- **Job:** closes the rear of a wall display case, hides the wall behind the contents and carries the whole case.
- **Datum:** middle of the case's lower edge; x to the side, z up.
- **Frame:** an acrylic frame, 255 wide and 346 mm high outside, meets the front face with its rear edges. So do a 2 mm upright at x = 0 and five 2 mm shelves with undersides at z = 58, 115, 172, 229 and 286. The top plate's underside is at z = 343.
- **Wall:** the rear face lies flat on it. Two level ISO 7049 ST4.2 pan-head screws (shank 4.2, head 8 mm) stay in the wall. The case must hook on and off them without tools.
- **Load:** 29 N in use, 90 N in test, and 4 N pulling the top off the wall.
- **Room:** no more than 5 mm behind the frame.
- **Surroundings:** living rooms.
- **Quantity:** 2,000 a year.

The panel has to hide the wall and bond to an acrylic frame, so it is black acrylic, 3 mm thick, laser cut to 255 by 346 mm. The cut panel is annealed at 80 °C, or the cement would craze its laser-cut edges. Solvent cement then joins like to like along every rear edge.

Two keyholes do the hanging, though some wall shows through them. Their 11 mm openings pass the 8 mm heads with 1.5 mm all round. The slots above are 5.5 mm wide, so a centred head overlaps 1.25 mm on each side and holds the top to the wall. That width also gives each 4.2 mm shank 0.65 mm either way for drilling error.

The openings are centred at z = 313, 207 mm apart. The keyholes run from z = 307.5 to 325.75, between the top shelf and the top plate, so they cut no seam. About 20 mm of sheet remains above each slot. At 90 N a shank bears 45 / (4.2 × 3) = 3.6 MPa.

The part in FreeCAD (millimetres):

```python
"""Back. Black rear panel with two keyholes.

Drawn lying on its rear face: y here is the brief's z, and z runs through the sheet to the front face.
"""

import FreeCAD as App
import Part
from FreeCAD import Vector

WIDTH = 255
HEIGHT = 346
WALL = 3  # sheet of the frame and the back
KEY_PITCH = 207
KEY_Z = HEIGHT - 33
KEY_D, KEY_SLOT_W, KEY_RISE = 11, 5.5, 10

back = Part.makeBox(WIDTH, HEIGHT, WALL, Vector(-WIDTH / 2, 0, 0))

for x in (-KEY_PITCH / 2, KEY_PITCH / 2):
    keyhole = Part.makeCylinder(KEY_D / 2, WALL, Vector(x, KEY_Z, 0))

    # the slot starts inside the keyhole and ends in a half round
    r = KEY_SLOT_W / 2
    top = KEY_Z + KEY_RISE
    p1 = Vector(x - r, KEY_Z, 0)
    p2 = Vector(x + r, KEY_Z, 0)
    p3 = Vector(x + r, top, 0)
    p4 = Vector(x - r, top, 0)
    outline = Part.Wire([
        Part.LineSegment(p1, p2).toShape(),
        Part.LineSegment(p2, p3).toShape(),
        Part.Arc(p3, Vector(x, top + r, 0), p4).toShape(),
        Part.LineSegment(p4, p1).toShape(),
    ])
    slot = Part.Face(outline).extrude(Vector(0, 0, WALL))

    back = back.cut(keyhole).cut(slot)

result = back.removeSplitter()
Part.show(result)
```
